- Purpose: a thumb-operated selector on a hand hoist, with two stable positions 40° apart, "lift" and "lower".
- It turns on an 11.96 mm shaft. Along the shaft it has from z = -2.2 to z = 19.5.
- Outward from the shaft is a face on the yoke, 12.8 mm from the axis at its centre line and 10 mm to each side of centre. It is cast with 2° of draft, so it falls away from the axis to each side of that line, by 0.35 mm at its edges.
- A ball plunger comes through the middle of that face and points at the axis. Its body ends 12.5 mm from the axis, at z = 2. The 8 mm ball presses with 30 to 55 N and has 2.5 mm of travel.
- It carries a torsion spring, 18.2 mm inside diameter, lying between z = 7 and z = 18. One 1.6 mm leg is anchored in the lever, 13.4 mm from the axis, with up to 120 N mm either way.
- The yoke's underside is 19 mm below the axis; a gloved thumb works below that.
- Wet, gritty. 5,000 a year.

The lever must never rest between its settings, so the ball works on a point, not in notches.

- **Point:** square, its sharp corner 12.5 mm from the axis. A 0.5 mm tip radius brings it back to 12.3 mm, 0.2 mm clear of the plunger's body. It stands 20° to one side of the ball or the other, and the ball throws it on. At 30 N, the flank gives 30 / cos 25° × 6.0 = 200 N mm, above the spring's 120.
- **Stops:** two horns, 4 mm wide, straddle the point. One meets the yoke's drafted face at each end of the 40°.
- **Tab:** 7 mm wide, reaching 35.5 mm from the axis, so about 14 mm shows below the yoke. The 1.9 mm hole for the spring's leg is in its root.
- **Sleeve:** 16.8 mm in diameter, up to z = 19.3. It centres the spring and spaces the neighbouring piece.
- **Process:** sintered steel, pressed in two levels and hardened, because the ball rubs on the point.

The part in FreeCAD (millimetres):

```python
"""Reverse lever.

The shaft's axis is Z; the ball plunger lies toward -X and the thumb works toward -Y.
RIB_END (the yoke's face) and DRIVE_PIVOT (the lever's axis) are measured from the yoke's own pivot."""

import math
import FreeCAD as App
import Part
from FreeCAD import Vector

DRAFT = 2
RATCHET_BACK = 17
RIB_END = -92.8
DRIVE_PIVOT = (-80, 0)
PAWL_BACK = RATCHET_BACK + 2.5
PAWL_PLAY = 0.15
DRIVE_SHAFT_D = 12
COIL_D = 1.6
WIRE_PLAY = 0.3
WIRE_R = 3.6
COIL_R = 9.9
COIL_TURNS = 4
COIL_ARM = 5.5
COIL_START = -66  # where the coil leaves its other leg, which stands in the neighbouring piece
LEVER_R, LEVER_BACK, LEVER_FACE, LEVER_SLEEVE_D, LEVER_THROW = 9.8, -2, 6, 16.8, -40
THUMB_L, THUMB_W, THUMB_ANGLE = 32, 7, -65  # stands 13 to 15 below the yoke at both settings
POINT_R, POINT_ANGLE = 12.5, 180 - LEVER_THROW / 2  # a square point: the ball throws the lever to one stop or the other
HORN_R, HORN_W = 13.5, 4  # the stops, which meet the yoke's face
HORN_ANGLE = math.degrees(math.acos((DRIVE_PIVOT[0] - RIB_END - HORN_W / 2) / HORN_R)) - DRAFT - LEVER_THROW / 2  # to each side of the point


def polar(r, angle, about=(0, 0)):
    return about[0] + r * math.cos(math.radians(angle)), about[1] + r * math.sin(math.radians(angle))


COIL_WRAP = round(360 * COIL_TURNS + COIL_START - THUMB_ANGLE - math.degrees(math.atan2(COIL_ARM + WIRE_R, COIL_R)))  # its last leg stands in the thumb
COIL_END = polar(COIL_ARM + WIRE_R, COIL_START - COIL_WRAP - 90, polar(COIL_R, COIL_START - COIL_WRAP))


def arm(length, width, angle):
    """A round-ended arm from the lever's axis."""
    h = width / 2
    sides = Part.makePolygon([
        Vector(length, h, LEVER_BACK),
        Vector(0, h, LEVER_BACK),
        Vector(0, -h, LEVER_BACK),
        Vector(length, -h, LEVER_BACK),
    ])
    end = Part.Arc(
        Vector(length, -h, LEVER_BACK),
        Vector(length + h, 0, LEVER_BACK),
        Vector(length, h, LEVER_BACK),
    ).toShape()
    face = Part.Face(Part.Wire(sides.Edges + [end]))
    return face.extrude(Vector(0, 0, LEVER_FACE - LEVER_BACK)).rotated(Vector(0, 0, 0), Vector(0, 0, 1), angle)


point = Part.Face(Part.makePolygon([
    Vector(0, 0, LEVER_BACK),
    Vector(POINT_R / 2, -POINT_R / 2, LEVER_BACK),
    Vector(POINT_R, 0, LEVER_BACK),
    Vector(POINT_R / 2, POINT_R / 2, LEVER_BACK),
    Vector(0, 0, LEVER_BACK),
])).extrude(Vector(0, 0, LEVER_FACE - LEVER_BACK))
point = point.makeFillet(0.5, [e for e in point.Edges if e.CenterOfMass.x > POINT_R - 0.01])
point = point.rotated(Vector(0, 0, 0), Vector(0, 0, 1), POINT_ANGLE)

# the round is turned so that its seam lies inside the thumb
lever = Part.makeCylinder(LEVER_R, LEVER_FACE - LEVER_BACK, Vector(0, 0, LEVER_BACK))
lever = lever.rotated(Vector(0, 0, 0), Vector(0, 0, 1), THUMB_ANGLE)
lever = lever.multiFuse([
    arm(THUMB_L, THUMB_W, THUMB_ANGLE),
    arm(HORN_R, HORN_W, POINT_ANGLE - HORN_ANGLE),
    arm(HORN_R, HORN_W, POINT_ANGLE + HORN_ANGLE),
    point,
]).removeSplitter()

# the inner corners, where the arms and the point leave the round
corners = [
    e for e in lever.Edges
    if LEVER_BACK + 1 < e.CenterOfMass.z < LEVER_FACE - 1
    and abs(math.hypot(e.CenterOfMass.x, e.CenterOfMass.y) - LEVER_R) < 0.01
]
lever = lever.makeFillet(0.8, corners)

sleeve = Part.makeCylinder(
    LEVER_SLEEVE_D / 2,
    PAWL_BACK - 0.2 - LEVER_FACE,  # carries the spring
    Vector(0, 0, LEVER_FACE),
)

bore = Part.makeCylinder((DRIVE_SHAFT_D + PAWL_PLAY) / 2, PAWL_BACK - LEVER_BACK + 2, Vector(0, 0, LEVER_BACK - 1))
wire_hole = Part.makeCylinder(
    (COIL_D + WIRE_PLAY) / 2,
    LEVER_FACE - LEVER_BACK + 2,
    Vector(COIL_END[0], COIL_END[1], LEVER_BACK - 1),
)

result = lever.fuse(sleeve).cut(bore).cut(wire_hole)
Part.show(result)
```
